- Closes the underside of a hollow arm at its root, where the arm leaves a vehicle's main beam.
- Datum: the beam web's outer face, at the level of the beam floor's underside.
- Cheek plates close the arm's sides, 334.9 apart inside.
- The next underside plate starts 460 out and 244 up.
- Lugs of a cylinder are joined from below, at floor level, out to 164.
- A link 190 wide swings between the cheeks on a pin 649 out and 195 up. At its highest it slopes down toward the beam at 45°.
- Load: about 230 kN of thrust along the arm, from a bending moment of 180 kNm; bumps twist the arm as well.
- Floods with sea water.
- 8 a year.

Two neighbours pull this plate in different directions. The cylinder's lugs want a flat at floor level, and the link wants room. At its highest the link's upper edge crosses floor level 322 from the web, so a flat plate carried right across would be hit. I keep it level to 219, past the lugs, then turn it up by 200 within 50 mm. From there it slopes gently to 444 out and 230 up, which leaves a gap of about 17 to the next plate. That is too wide to weld, so the two are not joined, and the cheeks carry the thrust across. The link passes by about 74.

The thrust alone is mild: 230,000 / (335 × 9.53) = 72 MPa. But the thrust tries to fold the plate at its two bends, and there the local stress is far higher. So it is 42CrMo4 plate of 9.53, cut and press-bent in two bends. The inside radii are 30 and 60, at least three thicknesses, since this steel cracks in a tight bend. It is welded to the web and cheeks with preheat.

Between the web and the first bend the plate forms a trough. Without a drain it would spill only at the gap, 239 up, so about 19 litres of sea water would stay in the arm after each recovery and rust it from inside. Two drain holes of 25 therefore go through the level part, 100 out and 110 to each side of the middle of its width, clear of the lugs. With one on each side, the same plate fits the left and right arms, and it drains whether the vehicle leans forward or back. The holes leave 285 of the width, where the thrust makes 230,000 / (285 × 9.53) = 85 MPa. At their edges it is about 220 MPa, which this steel bears easily, and they end 75 short of the first bend.

The part in CadQuery (millimetres):

```python
"""Outrigger soffit.

x runs outward from the vehicle's middle and y up from the ground, so the brief's datum lies at x = 406.35, y = 2560.
z runs across the plate's width, from its middle.
"""

import math
import cadquery as cq

T10 = 9.53
T13 = 12.7
T19 = 19.05
BEAM_HALF = 186.5
WEB_X = 400
FLOOR_Z = 2560
DRAIN, DRAIN_AT = 25, (100, 110)  # out from the web, and to each side of the middle


def sin(angle):
    return math.sin(math.radians(angle))


def cos(angle):
    return math.cos(math.radians(angle))


def polar(reach, angle, start=(0, 0)):
    return start[0] + reach * cos(angle), start[1] + reach * sin(angle)


def heading(start, end):
    return math.degrees(math.atan2(end[1] - start[1], end[0] - start[0]))


def beside(points, gap):
    """The same line, gap to its left; round corners keep their centres."""
    ways, moved = [heading(a, b) for a, b in zip(points, points[1:])], []
    for point, before, after in zip(points, [ways[0], *ways], [*ways, ways[-1]]):
        turn = (after - before + 180) % 360 - 180
        radius = (point[2] - math.copysign(1, turn) * gap,) if len(point) > 2 else ()
        moved.append((*polar(gap / cos(turn / 2), before + turn / 2 + 90, point), *radius))
    return moved


def band(points, thickness, half_width):
    """A bent plate that lies to the left of points; a third number rounds that corner."""
    corners = [*points, *reversed(beside(points, thickness))]
    plate = cq.Workplane("XY").polyline([p[:2] for p in corners]).close().extrude(half_width, both=True)
    for x, y, *radius in corners:
        if radius:
            plate = plate.edges(cq.selectors.NearestToPointSelector((x, y, 0))).fillet(radius[0])
    return plate


BETWEEN_CHEEKS = BEAM_HALF - T19
WEB_OUT = WEB_X + T13 / 2
OUTRIGGER_SOFFIT = [(WEB_OUT, FLOOR_Z), (625, FLOOR_Z, 40), (675, 2760, 60), (850, 2790)]

part = band(OUTRIGGER_SOFFIT, T10, BETWEEN_CHEEKS)

drains = (  # the trough behind the first bend drains here
    cq.Workplane("ZX")
    .workplane(offset=FLOOR_Z)
    .pushPoints([(side * DRAIN_AT[1], WEB_OUT + DRAIN_AT[0]) for side in (-1, 1)])
    .circle(DRAIN / 2)
    .extrude(T10)
)

result = part.cut(drains)
```
